Between the two sliding eyepiece carriers of a microscope head, a gap opens and closes as users set their eye spacing, and this part hides it. Measured from the head's centre and the top of a plate below, the carriers' tops are 6 mm up and their inner ends draw back to 11.8 mm from the centre; tubes up to 29.7 mm across come in to 27.5 mm, and a 37 mm ring on the left tube comes down to 7 mm above the plate. M2 threads wait in the plate's edges at x = ±9.7, 2 mm below its top, in faces at y = ±25. The carriers' sides run at y = ±24.8, and the head shell under the 4 mm plate is flush with the plate's faces. One long edge, 17 mm from the centre, is the index for a spacing scale at 17 to 21 mm from the middle line.

Only 1 mm is free between the carriers and the lowered ring. A 0.6 mm sheet leaves 0.2 mm on both sides, which rules out a moulding with ordinary walls.

Aluminium 5052 bends at this thickness without cracking. The flat is laser-cut, and two legs are bent down with a 0.6 mm inside radius and screwed to the plate's edges through 2.2 mm holes. Black paint finishes it.

The cover is 34 mm wide, so its straight edges lie at the 17 mm index and overlap the carriers' ends by about 5 mm at the widest spacing. Two round notches of 17 mm radius clear the tubes by just over 1 mm at the narrowest spacing. They leave a waist 23 mm wide. There the cover's edge stops at least 0.3 mm short of the carriers' ends when they are fully apart, so a hairline gap shows. That misses the brief, and the notches must shrink to 16.3 mm radius: the waist's edges then lie 12.2 mm from the centre, 0.4 mm over the carriers' ends at the widest spacing and still 0.45 mm clear of the tubes at the narrowest.

The part in CadQuery (millimetres):

```python
"""Centre cover. x = y = 0 is the head's centre; z = 0 lies 42 mm below the top of the plate."""

import cadquery as cq

HEAD_H = 50
FACE = 38
FACE_T = 4
SLIDER_T = 6
EYE_X = 31.5
EYE_TRAVEL = (-4, 6)
SIDES = (-1, 1)

FACE_TOP = FACE + FACE_T
SLIDER_TOP = FACE_TOP + SLIDER_T
CENTRE_SCREW_X = 9.7
COVER_W, COVER_T, COVER_LEG, COVER_NOTCH = 34, 0.6, 10.4, 17

top, half = SLIDER_TOP + 0.2 + COVER_T, HEAD_H / 2
bottom = top - COVER_LEG - 2 * COVER_T

inside = (
    cq.Workplane("XY", origin=(0, 0, bottom - 1))
    .box(40, 2 * half, top - COVER_T - bottom + 1, centered=(True, True, False))
    .edges("|X and >Z")
    .fillet(COVER_T)
)
notches = (
    cq.Workplane("XY", origin=(0, 0, FACE_TOP))
    .pushPoints([(side * (EYE_X + EYE_TRAVEL[0] + 1), 0) for side in SIDES])
    .circle(COVER_NOTCH)
    .extrude(top + 1 - FACE_TOP)
)
screw_holes = (
    cq.Workplane("XZ", origin=(0, 0, FACE + FACE_T / 2))
    .pushPoints([(side * CENTRE_SCREW_X, 0) for side in SIDES])
    .circle(2.2 / 2)
    .extrude(30, both=True)
)

result = (
    cq.Workplane("XY", origin=(0, 0, bottom))
    .box(COVER_W, 2 * (half + COVER_T), top - bottom, centered=(True, True, False))
    .edges("|X and >Z")
    .fillet(2 * COVER_T)
    .cut(inside)
    .cut(notches)
    .cut(screw_holes)
)
```
